- Half of a click joint that lets a child set a toy's arm by hand, in 15-degree steps over 90 degrees. It turns with the arm.
- Datum: joint axis; z 0 at the flat end of the arm's trunnion, z positive into the trunnion.
- Trunnion: 18 diameter, with a hexagon socket 9 deep that tapers 0.6 degrees a side: 10.23 across flats at its mouth, 10.1 at z 6.
- Bearing tube round the trunnion: ABS, 18.4 inside and 22.4 outside, its end also at z 0. It belongs to the part that carries ring, posts and spring, and does not turn with the wheel.
- Mating ring: nylon, face at z -2.4, with 24 radial grooves of 45-degree flanks from radius 10.6 to 15.3, and a 10.6 bore. It has 1.1 of axial travel, of which a click takes 0.95.
- A spring of 12 inside diameter presses the ring with about 48 N; its end bears at z -4.7.
- Posts round the axis leave a 32 circle free.
- Load: lets go at 1.0 N m greased, up to 1.7 dry.
- 50,000 a year.

The wheel rubs on a nylon ring at every click, so it is acetal, which slides well on nylon. It is injection moulded, because face teeth and hexagon both form along the axis.

A disc of 30.4 mm fits the free circle and puts the teeth at a mean radius of 13 mm. There are 24 teeth, 0.95 mm high with 45-degree flanks and flat crests, to match the ring. At the dry limit they carry 1.7/0.013 = 131 N together, about 5.5 N a tooth.

The hexagon is 10 mm across flats at its tip and 6.1 mm long. It carries the torque into the arm without a screw, and its chamfered end finds the socket. The disc's flat back rests on the end of the bearing tube round the trunnion, which takes the spring's 48 N. It rubs there as the joint turns, hardest at a dry click, when the ring's drag on its posts adds to the spring: at a friction of 0.3 the 45-degree flanks then press the disc back with 131 × 0.7/1.3 = 71 N, and at a mean radius of 10.2 mm that adds 71 × 0.3 × 0.0102 = 0.22 N m, about an eighth of the dry limit.

On the toothed side a round stub of 10 mm reaches to z -10. It guides the ring's bore and the end of the spring. A hole of about 5.6 mm runs right through and keeps the walls near 2 mm, so hexagon and stub do not sink.

The part in build123d (millimetres):

```python
"""Detent wheel. Keyed to the arm by its hexagon; the flat end of the arm's trunnion is at z = 16 here"""

import math
from build123d import *

DRAFT = 0.6
TRUNNION_TIP = 16
HEXAGON = 10
HEXAGON_TOP = 22
DETENTS, DETENT_DEPTH, DETENT_R, DETENT_FACE = 24, 1.1, 15.2, 13.6
DETENT_FLANK = 45  # with the ring's drag on the posts that guide it, the joint lets go at 1.0 N m greased and 1.7 dry; the weight it holds up loads it with 0.5


def polar(radius, angle, centre=(0, 0)):
    return centre[0] + radius * math.cos(math.radians(angle)), centre[1] + radius * math.sin(math.radians(angle))


CLUTCH_PLAY = 0.02


def lean(height, draft=DRAFT):
    return abs(height) * math.tan(math.radians(draft))


def peg(at, d, z0, z1):
    """A short round without draft."""
    return Solid.make_cylinder(d / 2, abs(z1 - z0), Plane((at[0], at[1], min(z0, z1))))


def post(at, d, tip, root, draft=DRAFT):
    """A drafted boss, or the hole that a core pin leaves."""
    plane = Plane((at[0], at[1], tip), x_dir=(1, 0, 0), z_dir=(0, 0, root - tip))
    return Solid.make_cone(d / 2, d / 2 + lean(root - tip, draft), abs(root - tip), plane)


def prism(outline, tip, root, grow=0.0, draft=DRAFT):
    """A drafted extrusion of a polygon."""
    with BuildSketch() as profile:
        Polygon(*outline, align=None)
        offset(amount=grow + lean(root - tip, draft), kind=Kind.INTERSECTION)
    face = profile.face() if profile.face().normal_at().Z > 0 else -profile.face()
    solid = Solid.extrude_taper(face, (0, 0, abs(root - tip)), draft)
    return (solid if tip > root else solid.mirror(Plane.XY)).moved(Pos(0, 0, root))


def hexagon(across_flats, turn=0, centre=(0, 0)):
    return [polar(across_flats / math.sqrt(3), turn + 60 * k, centre) for k in range(6)]


def face_teeth(count, r0, r1, face, depth, flank=45):
    """Radial ridges that point down from a face: a clutch's teeth, or the grooves that take them."""
    slope = math.tan(math.radians(flank))
    section = Face(Wire.make_polygon([(r0, y / slope, face + z) for y, z in ((-depth, 0.2), (-depth, 0), (-0.15, 0.15 - depth), (0.15, 0.15 - depth), (depth, 0), (depth, 0.2))]))
    ridge = Solid.extrude(section, (r1 - r0, 0, 0))
    return [ridge.rotate(Axis.Z, 360 * k / count) for k in range(count)]


with BuildPart() as wheel:
    add(peg((0, 0), 2 * DETENT_R, DETENT_FACE + CLUTCH_PLAY, TRUNNION_TIP - 0.05))
    add(face_teeth(DETENTS, 11, DETENT_R - 0.3, DETENT_FACE + CLUTCH_PLAY, DETENT_DEPTH, DETENT_FLANK))
    add([prism(hexagon(HEXAGON), HEXAGON_TOP, TRUNNION_TIP - 0.1), post((0, 0), 10, 6, DETENT_FACE + CLUTCH_PLAY)])
    chamfer(wheel.edges().group_by(Axis.Z)[-1], 0.5)
    add(post((0, 0), 5.6, 6, HEXAGON_TOP), mode=Mode.SUBTRACT)

result = wheel.part
```
